Each steered wheel of a one-tonne cart swings on an upright pin, up to 35 degrees. Heights are from the pin's middle. Two bronze bushes of 25 bore sit in fixed ears from 40 to 60, above and below; covers close the ears at 60. Between them is the wheel's carrier, bored 25, gripping the pin from 38.5 below to 29 above. The pin must turn with the carrier, by an 8 mm spring pin set fore and aft 24 below the middle. The wheel's 6.5 kN acts 90 outboard; a separate bearing takes the weight itself. At the top of the left pin, an angle sensor's flat blade, 2.95 thick and 9 wide, reaches down to 54 and has to be driven. The cart builder needs 120 yearly.

The wheel's offset makes 585 N m, which the bushes hold as a couple of 5.85 kN, 100 apart. The worst bending is above the carrier, where the bush's middle is 21 from the grip: 123 N m, or about 80 N/mm² in a 25 mm pin.

The pin rubs in bronze at every steering move, so it is 16MnCr5, turned, case-hardened and ground to 24.96. At 117 long it fills both bushes nearly to their ends and stays 1.5 short of each cover.

An 8 mm cross hole, 24 below the middle, takes the spring pin. It runs fore and aft, along the neutral axis of the bending, where it costs little strength.

The top has a slot 3 wide and 5 deep for the sensor's blade. It lies square to the cross hole, so it also shows which way to turn the pin when lining up the spring pin.

CAD program (CadQuery, mm):

```python
"""Kingpin."""

import cadquery as cq

RUN = 0.04
KINGPIN_D = 25
AXLE_H = 80
EAR_T = 20
EAR_TOP = AXLE_H / 2 + EAR_T
KINGPIN_LOCK_Z = -24
KINGPIN_LOCK_D = 8
SENSOR_SLOT = (3, 5)


def pin_blank(d, length, edge=1):
    return (
        cq.Workplane("XY")
        .workplane(offset=-length / 2)
        .circle(d / 2)
        .extrude(length)
        .faces("<Z or >Z")
        .edges()
        .chamfer(edge)
    )


KINGPIN = (KINGPIN_D - RUN, 2 * EAR_TOP - 3)

lock_hole = (
    cq.Workplane("XZ")
    .center(0, KINGPIN_LOCK_Z)
    .circle(KINGPIN_LOCK_D / 2)
    .extrude(KINGPIN_D, both=True)
)

# drives the potentiometer, and lines the pin up for its lock pin
sensor_slot = (
    cq.Workplane("XY")
    .workplane(offset=KINGPIN[1] / 2)
    .rect(KINGPIN_D, SENSOR_SLOT[0])
    .extrude(-SENSOR_SLOT[1])
)

result = pin_blank(*KINGPIN).cut(lock_hole).cut(sensor_slot)
```
